Battery tray for the tail of a school robot car. Pupils take the two cells out by hand to charge them, and the cells must stay in when the car tips over.

- Cells: 18.4 mm across, 67.5 long, side by side, 19.6 between axes, joined in series.
- Each cell sits between a spring fitted at 3.3 mm and a 1.5 mm stud, pushing with 7.5 N. With two 0.3 mm contact strips, the end walls must be 72.9 apart at the cells' axes.
- The contacts' shanks are 2.8 mm thick. They grip 1.25 mm of wall, and their outer ends stand out 0.5 mm.
- The deck has M2 screw holes 28 mm each side of the tray's middle, on the line between the cells. It is 98 mm wide there. A switch's tags begin 26.6 mm behind the middle.
- The mould may have two side slides.
- 20,000 a year.

The cells are held by clips that bend each time one is changed, so I mould the tray in polypropylene, which stands repeated bending. It measures 77 x 41.6 x 18.7 mm and fits ahead of the switch.

Four clips, each 19 mm long, lean over the cells. Openings in the floor let the mould reach their undersides, which keeps the two slides free for the end faces. A divider 1.1 mm thick rises past the cells' axes, so a cell can't dodge sideways and has to bend its clips by about half a millimetre to come out. Between the clips the side walls dip to 12 mm for fingers.

The end walls are about 2 mm thick, recessed by 0.8 round each contact. Two cells push with 15 N at 9.2 mm above the floor: 138 / 32 = 4.3 MPa at the foot, modest even for a plastic that creeps. The two M2 holes are countersunk, to keep the heads clear of the cells.

A plain tray doesn't show which way round the cells go. A reversed cell still touches its spring and its stud, and two of them would feed the car's electronics backwards. So each cell's bed has a + toward its stud and a − toward its spring: 4 mm signs, sunk 0.3 mm into the floor and centred 12 mm from the end walls, where the free springs don't hide them. They also show the assembler where the two springs go, in diagonally opposite corners.

The model, in CadQuery:

```python
"""Cell holder."""

from math import radians, sqrt, tan
import cadquery as cq

M2_HOLE = 2.3
DRAFT = 0.6
LEAN = tan(radians(DRAFT))
HOLDER = (41.6, 77, 18.7)
HOLDER_FLOOR = 1.5
HOLDER_SIDE = 1.3
HOLDER_END = 2
HOLDER_WALL_H, HOLDER_DIP, HOLDER_CORNER_R = 15, 12, 1
HOLDER_DIVIDER = (1.1, 48, 11.5)  # rises past the cells' axis, so that a cell must bend its clips by 0.55 to come out
HOLDER_SCREW_Y = 28  # between the cells, clear of their sleeves
CLIP_Y, CLIP_L, CLIP_TOP, CLIP_BARB, CLIP_WINDOW = 20, 19, 17.4, 0.8, 4.4
CELL_D = 18.4
CELL_PITCH = 19.6
CELL_Z = HOLDER_FLOOR + CELL_D / 2
RECESS_D, RECESS_DEPTH, LINK_SLOT = 8, 0.8, (1.8, 7)
STRIP_HOLE = 2.9
SIGN_Y, SIGN_L, SIGN_W, SIGN_DEPTH = 24.4, 4, 0.8, 0.3  # clear of the free springs


def level(z):
    return cq.Workplane("XY", origin=(0, 0, z))


BARB_X = (CELL_PITCH + CELL_D) / 2 - CLIP_BARB
BARB_Z = CELL_Z + sqrt((CELL_D / 2 + 0.1) ** 2 - (CELL_D / 2 - CLIP_BARB) ** 2)


def holder_room():
    room_w, room_l = HOLDER[0] - 2 * HOLDER_SIDE, HOLDER[1] - 2 * HOLDER_END - 0.3
    spread = 2 * HOLDER[2] * LEAN
    return (
        level(HOLDER_FLOOR)
        .rect(room_w, room_l)
        .workplane(offset=HOLDER[2])
        .rect(room_w + spread, room_l + spread)
        .loft(ruled=True)
    )


def clip_windows():
    """Openings in the floor through which the mould forms the clips' undersides."""
    return (
        level(0)
        .rarray(HOLDER[0] - 2 * HOLDER_SIDE - CLIP_WINDOW + 0.6, 2 * CLIP_Y, 2, 2)
        .rect(CLIP_WINDOW, CLIP_L + 0.6)
        .extrude(BARB_Z, taper=DRAFT)
    )


width, length, height = HOLDER

# tray: the side walls dip between the clips, the end walls stand higher
top = width / 2 - height * LEAN
holder = (
    cq.Workplane("XZ", origin=(0, length / 2, 0))
    .polyline([(-width / 2, 0), (width / 2, 0), (top, height), (-top, height)])
    .close()
    .extrude(length)
    .edges("|Y")
    .edges(">Z")
    .fillet(3)
    .faces("<Y or >Y")
    .edges("not <Z")
    .fillet(HOLDER_CORNER_R)
    .cut(holder_room())
    .cut(clip_windows())
)

flare = tan(radians(115 - 90))
wall_y = (length - 2 * HOLDER_END - 5) / 2
dip_y = (2 * CLIP_Y - CLIP_L - 5) / 2
dip_side = [
    (dip_y - (HOLDER_WALL_H - HOLDER_DIP) * flare, HOLDER_DIP),
    (dip_y, HOLDER_WALL_H),
    (wall_y - (height - HOLDER_WALL_H) * flare, HOLDER_WALL_H),
    (wall_y, height),
]
dips = (
    cq.Workplane("YZ", origin=(-width, 0, 0))
    .polyline(dip_side + [(-y, z) for y, z in reversed(dip_side)])
    .close()
    .extrude(2 * width)
)
divider = level(HOLDER_FLOOR).rect(*HOLDER_DIVIDER[:2]).extrude(HOLDER_DIVIDER[2], taper=DRAFT)
holder = holder.cut(dips).union(divider)

# clips that lean over the cells
outer = width / 2 - HOLDER_WALL_H * LEAN
clips = (
    cq.Workplane("XZ", origin=(0, CLIP_Y + CLIP_L / 2, 0))
    .polyline([
        (outer - 0.8, BARB_Z - 2),
        (outer, HOLDER_WALL_H),
        (BARB_X + 1.3, CLIP_TOP),
        (BARB_X + 0.5, CLIP_TOP),
        (BARB_X, BARB_Z + 0.8),
        (BARB_X, BARB_Z),
    ])
    .close()
    .extrude(CLIP_L)
    .mirror("YZ", union=True)
    .mirror("XZ", union=True)
)
holder = holder.union(clips)

# rivet holes and the slot between them, in both ends
for way in (-1, 1):
    wall = cq.Workplane(cq.Plane(origin=(0, way * length / 2, CELL_Z), xDir=(1, 0, 0), normal=(0, way, 0)))
    holder = (
        holder.copyWorkplane(wall)
        .rarray(CELL_PITCH, 1, 2, 1)
        .cboreHole(STRIP_HOLE, RECESS_D, RECESS_DEPTH, depth=HOLDER_END + 0.5)
        .copyWorkplane(wall)
        .pushPoints([(0, way * 2)])
        .slot2D(LINK_SLOT[1], LINK_SLOT[0], 90)
        .cutBlind(-HOLDER_END - 0.5)
    )

holder = (
    holder.copyWorkplane(level(HOLDER_FLOOR))
    .pushPoints([(0, -HOLDER_SCREW_Y), (0, HOLDER_SCREW_Y)])
    .cskHole(M2_HOLE, 2 * 2.3, 90)
)

# signs sunk into the cells' beds: + toward the stud, - toward the spring
holder = (
    holder.copyWorkplane(level(HOLDER_FLOOR))
    .rarray(CELL_PITCH, 2 * SIGN_Y, 2, 2)
    .rect(SIGN_L, SIGN_W)
    .cutBlind(-SIGN_DEPTH)
    .copyWorkplane(level(HOLDER_FLOOR))
    .pushPoints([(CELL_PITCH / 2, -SIGN_Y), (-CELL_PITCH / 2, SIGN_Y)])
    .rect(SIGN_W, SIGN_L)
    .cutBlind(-SIGN_DEPTH)
)

result = holder
```
